This piece closes the back of a toy dinosaur's lower jaw, hinges it in the head and takes the push that opens it. Sizes run from the hinge axis and the midline, jaw shut.

- Head: 4.25 mm bearings, from 18.7 to beyond 25 mm each side.
- Jaw: bosses for 2.6 mm screws, 10 and 21 mm ahead, tops 17 mm below. The tongue's 8.8 mm eye, 1.2 to 3 mm below, must be trapped round the front one.
- Opening: a round nose pushes up with at most 6 N. As the jaw opens, it slides along this part from 20 behind and 9 below to 26 behind and 12 below.
- Closing: a 1.5 N spring hooks on 14.3 behind, 5.2 below, 9.6 to the right.
- Two 0.9 mm leads pass 11 to the left, 2 ahead, 5 below.

A child may pull the jaw forwards with 90 N. Yearly need: 200,000.

I make it one ABS moulding, built on a 2 mm floor with an upright web at each cheek. Each web carries a 4 mm hinge peg with a chamfered nose. A 90 N pull puts 45 N on each peg, about 3.3 mm from the web: 45 x 3.3/6.3 = 24 MPa, which ABS stands.

Behind the hinge a pad 14 mm wide slopes down at 25 degrees, along the line that the nose follows. It is 29 mm long, so the nose stays on it, and a rib on top stiffens it against the 6 N.

Two 8 mm tubes reach down to the jaw's bosses, with the screw heads sunk inside. The front tube passes through the tongue's eye and traps it. A 2.2 mm peg holds the spring, with a barb beside it to keep the loop on, and two small blades grip the leads. Side by side the leads take 1.8 mm, and at their height the blades stand 1.66 mm apart, which squeezes them by 0.14 mm. With each blade 0.1 mm further out the gap would be 1.86 mm, and the leads would lie loose. The mould parts through the hinge pegs, so they need no slides.

CAD program (CadQuery, mm):

```python
"""Jaw carrier. The floor of the mouth, with the webs in its corners, the hinge pegs and the pad that the nose lifts."""

import math
import cadquery as cq

PIN_DRAFT = 0.7
CLEAR_D = 2.8
WELL_D = 5.6
TUBE_D = 8
JAW_SCREWS = [(0, -10), (0, -21)]
JAW_BOSS_Z = -17
CHEEK_X, CHEEK_WEB = 18.3, [(-29.5, 0), (-28, 16), (-20, 13), (-10, 7), (0, 4.5), (4, 3), (4, 0)]
JAW_PAD_ROOT, JAW_PAD_SLOPE, JAW_PAD_LENGTH, JAW_PAD_WIDE = (3, -1), -25, 29, 14
WIRE_CLIP = (11, -2, -5)
JAW_SPRING_HOOK = 12
JAW_SPRING_X = 9.6
SPRING_PEG_D = 2.2
SPRING_PEG_TIP = JAW_SPRING_X + 2.4
CLIP_GAP = 1.7


def polar(at, length, angle):
    return (at[0] + length * math.cos(math.radians(angle)), at[1] + length * math.sin(math.radians(angle)))


def shifted(at, by):
    return (at[0] + by[0], at[1] + by[1])


def post(at, d, tip, root, draft=PIN_DRAFT):
    """A round boss or core pin along Z, d across at its tip and wider toward its root."""
    grown = (root - tip) * math.tan(math.radians(draft))
    return cq.Workplane(obj=cq.Solid.makeCone(d / 2, d / 2 + grown, root - tip, cq.Vector(*at, tip)))


def prism(at, width, length, tip, root, draft):
    """A rectangle drawn along Z with draft: wider toward its root."""
    grown = 2 * abs(root - tip) * math.tan(math.radians(draft))
    return (
        cq.Workplane("XY", origin=(*at, tip))
        .rect(width, length)
        .workplane(offset=root - tip)
        .rect(width + grown, length + grown)
        .loft(ruled=True)
    )


def across(corners, x0, x1):
    """An outline in (y, z), drawn straight along X."""
    return cq.Workplane("YZ", origin=(x0, 0, 0)).polyline(corners).close().extrude(x1 - x0)


def on_pad(along, above):
    """A place on the jaw carrier's pad, with the jaw shut."""
    return polar(polar(JAW_PAD_ROOT, along, JAW_PAD_SLOPE), above, JAW_PAD_SLOPE + 90)


front, back = CHEEK_WEB[0][0], CHEEK_WEB[-1][0]
middle = (front + back) / 2
hook = on_pad(JAW_SPRING_HOOK, 1)

carrier = cq.Workplane("XY", origin=(0, middle, 0)).box(2 * CHEEK_X, back - front, 2)

web = prism((CHEEK_X - 0.825, middle), 1.25, back - front + 2, 17, 0, draft=0.6).intersect(across(CHEEK_WEB, -30, 30))
peg = cq.Workplane("YZ", origin=(CHEEK_X - 1.5, 0, 0)).circle(2).extrude(7.5).faces(">X").edges().chamfer(1.2)
carrier = carrier.union(web).union(peg).union(web.mirror("YZ")).union(peg.mirror("YZ"))

pad = [
    on_pad(0, 0),
    on_pad(JAW_PAD_LENGTH, 0),
    on_pad(JAW_PAD_LENGTH, 0.2),
    shifted(on_pad(JAW_PAD_LENGTH, 0), (0, 2.2)),
    (JAW_PAD_ROOT[0], 1.2),
    (0, 1),
    (0, -1),
]
carrier = carrier.union(across(pad, -JAW_PAD_WIDE / 2, JAW_PAD_WIDE / 2))
carrier = carrier.union(across([(-5, 0), (2, 3.6), on_pad(JAW_PAD_LENGTH - 3, 1.6), on_pad(2, 1)], -0.7, 0.7))

spring_peg = cq.Workplane("YZ", origin=(1 - JAW_PAD_WIDE / 2, *hook)).circle(SPRING_PEG_D / 2).extrude(-6.2)
barb = [on_pad(JAW_SPRING_HOOK - 1.3, 1), on_pad(JAW_SPRING_HOOK + 1.6, 1), shifted(hook, (1.3, 2.2)), shifted(hook, (-0.6, 2.6))]
carrier = carrier.union(spring_peg)
carrier = carrier.union(across(barb, -SPRING_PEG_TIP, 1 - SPRING_PEG_TIP))  # keeps the spring's loop on its peg

x, y, z = WIRE_CLIP
for way in (1, -1):  # grips the tongue's two leads
    carrier = carrier.union(prism((x + way * (CLIP_GAP / 2 + 0.6), y), 1.2, 1.6, z - 2, 0, draft=0.6))

for at in JAW_SCREWS:
    carrier = carrier.union(post(at, TUBE_D, JAW_BOSS_Z, 0))
    carrier = carrier.cut(post(at, WELL_D, JAW_BOSS_Z + 1.8, 2))
    carrier = carrier.cut(cq.Workplane("XY", origin=(*at, JAW_BOSS_Z - 1)).circle(CLEAR_D / 2).extrude(4))

result = carrier
```
